- Limits how far a folding antenna boom turns about an upright pivot, and carries the sensor that notices a displaced boom.
- Datum: the pivot's axis; x outboard, y up from the fork's mid-height, z from the back of the yoke, 10 mm behind the pivot.
- The yoke is 20 mm thick, about y = -21 to 13, and ends at x = 22.
- The boom's fork has two arms, 24 mm thick and 14 high, at y = ±30.25. Their tails reach 36 mm behind the pivot. Folded, the arms point outboard.
- It must stop at 90 degrees folded and at 3 degrees the other way.
- Above the yoke, a fixed notch ring and a knob that turns with the fork sit round the pivot, both 44 mm in diameter.
- Sensor: M8 x 1, 30 long, facing the lower tail from about 2 mm; it takes the boom as in place from 1.4 to 2.4 mm.
- Worst moment: 315 N m at the 3 degree stop.
- A wheel turns at z = 46.
- Outdoors; 120 a year, left and right.

At the 3 degree stop, 315 N m act on a lever of only 35.3 mm, which makes 8.9 kN. I share it between both tails with an upright bar, 16 mm thick and 78.5 high, on a stem 24 mm high. Each half of the bar then bends with 4.5 kN x 18 mm, about 90 MPa. Milled 6061 bears that.

The bar's inner face stands at x = 13.9, where the 24 mm fork arrives after 3 degrees. With the boom in place the gap is 1.9 mm, which suits the sensor when it sits flush in the bar.

For the folded stop, the bar's part beyond the yoke's end is cut back by 2 mm, because the fork is that much thicker than the yoke on each side. There the arms lie flat against it at 90 degrees. Above and below the stem, 10 mm are milled away for the notch ring and the knob.

Two M8 screws, sunk in the stem, hold it. Their friction bears only about half of the 8.9 kN; beyond that the block would shift a little, until the screws bear on their 9 mm holes. Those 0.5 mm would let the boom turn 3.8 degrees instead of 3, and open the sensor's gap to 2.4 mm, the very end of its window. So a hardened 6 x 20 dowel midway between the screws, at x = -37, keeps the block in place. Its reamed hole is 12 mm deep from the yoke's side. I ask the yoke's designer for the match in the yoke's back, reamed to 6 mm and 10 mm deep, to press the dowel into; the 2 mm to spare let the block lie flat. Even the whole 8.9 kN then presses on the aluminium with only about 150 MPa, and shears the dowel with about 315 MPa, which hardened steel bears. A sensor thread at each end of the bar lets one piece serve left and right.

CAD program (build123d, mm):

```python
"""Fold stop. Lies on the yoke's back, z = 0, with x outboard from the pivot. The fork's side meets its bar when folded, and the fork's tails when the boom is pushed back."""

import math
from build123d import *

CLEAR = {3: 3.4, 4: 4.5, 5: 5.5, 6: 6.6, 8: 9}
YOKE_T = 20
YOKE_END_ZS = (272, 306)
YOKE_OVERHANG = 22
STRUT = 14
FORK_TAIL = 36
WASHER_T = 2.5
FORK_T = 24
RING_T = 8
RING_TOP = YOKE_END_ZS[1] + RING_T
FORK_ZS = (YOKE_END_ZS[0] - WASHER_T - STRUT / 2, RING_TOP + 2 + STRUT / 2)
FORK_H, STOP_Z = FORK_ZS[1] - FORK_ZS[0] + STRUT, sum(FORK_ZS) / 2
GIVE = 3
STOP_DEPTH, STOP_BAR, STOP_BAR_H, STOP_STEM, STOP_STEM_H = 30, 16, FORK_H + 4, 60, 24
STOP_SCREW_YS, STOP_SCREW_SINK, STOP_RELIEF, STOP_RELIEF_R = (-26, -48), (15, 9), 10, 4
STOP_DOWEL_Y, STOP_DOWEL_HOLE = sum(STOP_SCREW_YS) / 2, (6, 12)  # reamed, for a hardened 6 x 20 dowel that stands 10 out of the yoke
STOP_REACH = round(FORK_T / 2 * math.cos(math.radians(GIVE)) + FORK_TAIL * math.sin(math.radians(GIVE)), 1)
FOLD_SENSOR = (8, 30)
FOLD_SENSOR_X = 28
TOP = (Align.CENTER, Align.CENTER, Align.MAX)
X = Vector(1, 0, 0)
SIDES = (-1, 1)


def facing(points, normal, x_dir=None):
    """Places on a face, their z pointing out of it."""
    return [Plane(origin=p, x_dir=x_dir, z_dir=normal).location for p in points]


def drill(places, d, depth):
    with Locations(*places):
        Cylinder(d / 2, depth, align=TOP, mode=Mode.SUBTRACT)


FOLD_SENSOR_HOLES = facing([(STOP_REACH + STOP_BAR, z - STOP_Z, FOLD_SENSOR_X - YOKE_T / 2) for z in FORK_ZS], X)  # left and right use opposite ones

with BuildPart() as stop:
    with BuildSketch() as outline:
        with Locations((STOP_REACH, 0)):
            Rectangle(STOP_BAR, STOP_BAR_H, align=(Align.MIN, Align.CENTER))
            Rectangle(STOP_STEM + STOP_REACH, STOP_STEM_H, align=(Align.MAX, Align.CENTER))
        fillet(outline.vertices().filter_by(lambda v: abs(v.Y) < STOP_STEM_H), 4.5)
        chamfer(outline.vertices().group_by(Axis.X)[-1], 1)
    extrude(amount=STOP_DEPTH)
    with Locations((YOKE_OVERHANG, 0, 0)):  # the fork is wider than the yoke
        Box(STOP_BAR, STOP_BAR_H, (FORK_T - YOKE_T) / 2, align=(Align.MIN, Align.CENTER, Align.MIN), mode=Mode.SUBTRACT)
    with BuildSketch():  # room for the notch ring and the knob
        with Locations(*[(0, s * (STOP_STEM_H + STOP_BAR_H) / 2) for s in SIDES]):
            RectangleRounded(2 * YOKE_OVERHANG, STOP_BAR_H, STOP_RELIEF_R)
    extrude(amount=STOP_RELIEF, mode=Mode.SUBTRACT)
    screws = [(y, 0, STOP_DEPTH) for y in STOP_SCREW_YS]
    drill(screws, CLEAR[8], STOP_DEPTH)
    drill(screws, *STOP_SCREW_SINK)
    drill(facing([(STOP_DOWEL_Y, 0, 0)], (0, 0, -1)), *STOP_DOWEL_HOLE)  # the dowel takes what the screws' friction can't
    drill(FOLD_SENSOR_HOLES, FOLD_SENSOR[0], STOP_BAR)

result = stop.part
```
